- Joins a fixed tube to the rod that slides in it, on an adjustable leg support. It guides the rod and lets a carer clamp it by hand.
- Fixed tube: 6061, 25 mm outside, 22 mm inside, welded to this part. Its end face is the datum.
- Sliding rod: 19 mm outside, on the same axis. A 21.7 mm guide on its inner end must stop at the datum, so that the rod can't be pulled out.
- Clamp: a bought knob with an M5 × 10 mm stud, which presses on the rod.
- A 4 mm aluminium sheet cradle, 35 mm wide along the axis, is welded to the outside and ties two of these together.
- Bending passed from rod to tube: up to 30 N m in use, and about 80 N m if the controls fail and the leg support runs onto its stop.
- Made at 4,000 a year.

One turned piece of 6061-T6 covers four jobs: weld socket, guide, stop and clamp. Outside it is a plain 30 mm cylinder, 36 mm long, which gives the 35 mm cradle a full-width seat.

From one end a 25.2 mm seat, 13 mm deep, takes the tube, with 2.4 mm of wall outside it for the weld. Beyond the seat the bore drops to 19.2 mm for the rod, over 23 mm of length. The step between the two bores is the stop: the 21.7 mm guide overlaps it by 1.25 mm all round.

Welding distorts the bore, so the guide is reamed in the finished frame. The M5 thread sits 16 mm from the outer end, clear of the seat, where the 5.4 mm wall gives a full diameter of thread. Both bores have chamfered mouths, so tube and rod start easily.

The model, in CadQuery:

```python
"""Collar. Z = 0 is the end that the fixed tube enters; the datum, the tube's end face, lies on the step at Z = 13. Z runs on to the outer end."""

import cadquery as cq

LEAD_IN, GLUE_GAP = 0.5, 0.2
LINK_D = 25
INNER_D = 19
COLLAR_D = 30
COLLAR_L = 36
COLLAR_SEAT = 13
COLLAR_KNOB = 16
COLLAR_THREAD = 5
COLLAR_GUIDE = INNER_D + 0.2  # reamed in the welded frame

knob_hole = (
    cq.Workplane("YZ", origin=(0, 0, COLLAR_L - COLLAR_KNOB))
    .circle(COLLAR_THREAD / 2)
    .extrude(COLLAR_D / 2)
)

collar = (
    cq.Workplane("XY")
    .circle(COLLAR_D / 2)
    .circle(COLLAR_GUIDE / 2)
    .extrude(COLLAR_L)
    .cut(cq.Workplane("XY").circle((LINK_D + GLUE_GAP) / 2).extrude(COLLAR_SEAT))
    .faces("<Z or >Z")
    .edges()
    .chamfer(LEAD_IN)
    .cut(knob_hole)
)

result = collar
```
